- Seat behind the recessed control panel of a benchtop machine. The panel must come off from the front while the cabinet stays closed.
- Datum: the panel's middle; x right, y up, in mm.
- Panel: 410.4 × 105.4, with M3 screws at (±199, 46.5), (±199, −46.5) and (0, −46.5).
- In front of the seat lies a spacer frame, 432 × 127 outside with an opening of 412 × 107, to which this part is joined for good.
- Switches and buttons behind the panel reach x ±186 and y −36 to 33, and must pass through.
- A hand striking the emergency stop presses the panel against this seat.
- One per machine, 200 machines a year.

The panel needs support all round its edge, with the middle left free for the switch bodies.

A flat ring of 1.9 mm DC01 does this. It is laser-cut, welded to the spacer frame and coated with the cabinet.

- Inside it is 384 × 79. The widest devices clear it by 192 − 186 = 6 at the sides and 39.5 − 36 = 3.5 below, and the panel still rests on a band 13 wide.
- Outside it is 424 × 119. It laps the spacer frame by 6 all round and stops 4 short of that frame's outer edge, which leaves a step for the weld.
- The five holes are 4.2, for M3 clinch nuts pressed in from behind. Nobody can hold a loose nut there once the cabinet is closed.
- The screws stand 7 from the inner edge, in the middle of the band.

The model, in build123d:

```python
"""Panel frame. The origin lies 70 below the panel's middle; x points right, y up, and z forward to the panel."""

from functools import cache
from build123d import *

def span(size, middle=0):
    return (middle - size / 2, middle + size / 2)


def grid(xs, ys):
    return [(x, y) for y in ys for x in xs]


GAUGE_14 = 1.9
CLINCH = {3: (4.2, 6.3, 1.5), 4: (5.4, 7.9, 2), 5: (6.4, 8.7, 2), 6: (8.7, 11, 4)}  # hole, body, height
SHEET = GAUGE_14
WINDOW_W, WINDOW_H, WINDOW_Z = 412, 107, 70
FRAME_RIM, FRAME_LAND = 10, 14
PANEL_SCREWS = grid((-199, 199), (WINDOW_Z - 46.5, WINDOW_Z + 46.5)) + [(0, WINDOW_Z - 46.5)]
WORLD = Location()


def rod(d, z0, z1, *spots, mode=Mode.ADD):
    with Locations(*[(*at, (z0 + z1) / 2) for at in spots or [(0, 0)]]):
        Cylinder(d / 2, abs(z1 - z0), mode=mode)


def drill(d, z0, z1, *spots):
    rod(d, z0, z1, *spots, mode=Mode.SUBTRACT)


def prism(sketch, z0, z1, frame=WORLD, mode=Mode.ADD):
    extrude(frame * Pos(0, 0, z0) * sketch, z1 - z0, dir=Plane(frame).z_dir, mode=mode)


def cut_out(sketch, z0, z1, frame=WORLD):
    prism(sketch, z0, z1, frame, Mode.SUBTRACT)


def outline(points, radius=0):
    if sum(a[0] * b[1] - b[0] * a[1] for a, b in zip(points, [*points[1:], points[0]])) < 0:
        points = points[::-1]
    with BuildSketch() as sketch:
        Polygon(*points, align=None)
        if radius:
            fillet(sketch.vertices(), radius)
    return sketch.sketch


def oblong(xs, ys, radius=0):
    return outline([(xs[0], ys[0]), (xs[1], ys[0]), (xs[1], ys[1]), (xs[0], ys[1])], radius)


def window(size, at=(0, 0), radius=0, gap=0):
    return oblong(span(size[0] + 2 * gap, at[0]), span(size[1] + 2 * gap, at[1]), radius)


def panel_window(gap=0):
    return window((WINDOW_W, WINDOW_H), (0, WINDOW_Z), 1.5, gap)


@cache
def make_panel_frame():
    with BuildPart() as frame:
        extrude(panel_window(FRAME_RIM - 4), SHEET)
        cut_out(panel_window(-FRAME_LAND), 0, SHEET)
        drill(CLINCH[3][0], 0, SHEET, *PANEL_SCREWS)
    return frame.part


result = make_panel_frame()
```
